We need the main deck of a small racing quadcopter. It ties four arms together and carries the electronics. Measure from its centre, x right, y forward.

- Arms, 12.2 mm wide, lie underneath. M3 screws come up at (±16.25, ±27.5) into standoffs, and at (±6.46, ±22.49).
- Circuit boards: M3 screws from below at (±15.25, ±15.25). These and the inner arm screws need threads that nobody has to hold.
- More M3 standoffs: (±16.25, 65) and (±11.75, -82.5).
- Two camera plates, 2 mm thick, at x ±10.5; feet 4.4 mm long at y 61.3 and 74. They must sit without play lengthwise.
- Transmitter: M2 on a 20 mm square about (0, -65).
- Battery leads: a 2.5 x 1 mm tie round a 9.1 mm wide block at y -36.5.

Each motor, at (±91.5, ±66), lifts 16 N and may take a 100 N knock. Outdoor use; every gram counts. 2,000 a year.

The deck has to be stiff, light and accurately drilled, so I rout it from 2.5 mm 7075-T6 in one set-up, then tumble and anodise it.

The eight points that need captive threads get press nuts. Their 4.2 mm shanks go into holes reamed to 4.17 mm and masked from the anodising. The screws pull the nuts onto the plate, not out of it.

The slots for the camera plates are 4.37 mm long, so 4.4 mm feet press in by 0.03 mm. Reliefs at the slot corners make room for the cutter. The nose runs to y 80.3, about 4 mm past the front slots.

Material goes where no screw needs it: a 22 mm centre hole, a 22 x 20 mm window ahead and a 14 x 34 mm one behind. Together they save about 9 g. Two 2.2 x 4 mm slots take the lead tie.

The part in CadQuery (millimetres):

```python
"""Middle plate."""

import math
import cadquery as cq

MOTOR_X, MOTOR_Y = 91.5, 66
CORNERS = [(-1, 1), (1, 1), (1, -1), (-1, -1)]  # front left, front right, rear right, rear left
POST_X, POST_Y = 16.25, 27.5  # the four standoffs on the arms
NOSE_POST_Y = 65
TAIL_POST_X, TAIL_POST_Y = 11.75, -82.5
ARM_ANGLE = math.degrees(math.atan2(MOTOR_Y - POST_Y, MOTOR_X - POST_X))
ROOT_PITCH = 11  # between an arm's two screws
STACK_PITCH = 30.5  # standard flight stack pattern
M3_CLEAR, M2_CLEAR = 3.2, 2.2
MIDDLE_T = 2.5
MIDDLE_OUTLINE = [(0, 73, 0), (5.5, 73, 3), (7, 80.3, 1.5), (14.2, 80.3, 2), (19.6, 68, 5), (19.6, 36, 10), (21, 30, 10), (21, -30, 10), (19.6, -36, 10),
                  (19.6, -64, 20), (14.8, -87.4, 5), (0, -87.4, 0)]
DECK_WINDOWS = [(44, 22, 20), (-61, 14, 34)]  # y, width, length
CENTRE_HOLE, WINDOW_R = 22, 3
PRESS_NUT_HOLE = 4.17
TAB_Y, FOOT_TAB_Y, TAB_L, TAB_RELIEF = 61.3, 74, 4.4, 1.2
TAB_PLAY, TAB_PRESS = 0.1, 0.03  # the side plates' feet have play across their thickness, and are pressed in lengthwise
TIE_T = 1
TIE_SLOT = (2.2, 4)
CAMERA_W = 19
SIDE_T = 2
SIDE_X = (CAMERA_W + SIDE_T) / 2
VTX_Y = -65
VTX_PITCH = 20
LEAD_TIE_Y, LEAD_CUSHION = -36.5, (9.1, 8, 7)  # the two leads lie side by side on a rubber block


def four(x, y):
    return [(a * x, b * y) for a, b in CORNERS]


def polar(radius, angle):
    return radius * math.cos(math.radians(angle)), radius * math.sin(math.radians(angle))


ARM_POSTS = four(POST_X, POST_Y)
END_POSTS = [(a * POST_X, NOSE_POST_Y) for a in (-1, 1)] + [(a * TAIL_POST_X, TAIL_POST_Y) for a in (-1, 1)]
ROOT_SCREWS = four(POST_X - polar(ROOT_PITCH, ARM_ANGLE)[0], POST_Y - polar(ROOT_PITCH, ARM_ANGLE)[1])
STACK_SCREWS = four(STACK_PITCH / 2, STACK_PITCH / 2)
VTX_SCREWS = [(x, VTX_Y + y) for x, y in four(VTX_PITCH / 2, VTX_PITCH / 2)]
LEAD_TIE_SLOTS = [(a * (LEAD_CUSHION[0] + TIE_T) / 2, LEAD_TIE_Y) for a in (-1, 1)]


def whole(half):
    """A right half, from the centre line to the centre line, with its mirror image."""
    right = [p for p in half if p[0] or p[2]]
    return right + [(-x, y, r) for x, y, r in reversed(right) if x]


def rounded(corners, thickness):
    """A plate with an outline of (x, y, corner radius)."""
    body = cq.Workplane("XY").polyline([p[:2] for p in corners]).close().extrude(thickness)
    for x, y, radius in corners:
        if radius:
            body = body.edges(cq.selectors.NearestToPointSelector((x, y, thickness / 2))).fillet(radius)
    return body


def tab_slot(play):
    """A slot for a side plate's tab, with a relief at each corner."""
    x, y = (SIDE_T + TAB_PLAY) / 2, (TAB_L + play) / 2
    r = TAB_RELIEF / 2
    return (
        cq.Workplane("XY")
        .moveTo(-x, -y)
        .lineTo(x, -y)
        .threePointArc((x + r, -y + r), (x, -y + 2 * r))
        .lineTo(x, y - 2 * r)
        .threePointArc((x + r, y - r), (x, y))
        .lineTo(-x, y)
        .threePointArc((-x - r, y - r), (-x, y - 2 * r))
        .lineTo(-x, -y + 2 * r)
        .threePointArc((-x - r, -y + r), (-x, -y))
        .close()
        .extrude(MIDDLE_T)
    )


def window(x, y, width, length, radius):
    return cq.Workplane("XY").center(x, y).rect(width, length).extrude(MIDDLE_T).edges("|Z").fillet(radius)


plate = rounded(whole(MIDDLE_OUTLINE), MIDDLE_T)

slot = tab_slot(-TAB_PRESS)
for a in (-1, 1):
    for y in (TAB_Y, FOOT_TAB_Y):
        plate = plate.cut(slot.translate((a * SIDE_X, y, 0)))

for y, width, length in DECK_WINDOWS:
    plate = plate.cut(window(0, y, width, length, WINDOW_R))
for x, y in LEAD_TIE_SLOTS:
    plate = plate.cut(window(x, y, *TIE_SLOT, 0.6))

plate = (
    plate.faces(">Z").workplane(origin=(0, 0, 0))
    .pushPoints([(0, 0)]).hole(CENTRE_HOLE)
    .pushPoints(ARM_POSTS + END_POSTS).hole(M3_CLEAR)
    .pushPoints(ROOT_SCREWS + STACK_SCREWS).hole(PRESS_NUT_HOLE)
    .pushPoints(VTX_SCREWS).hole(M2_CLEAR)
)

result = plate
```
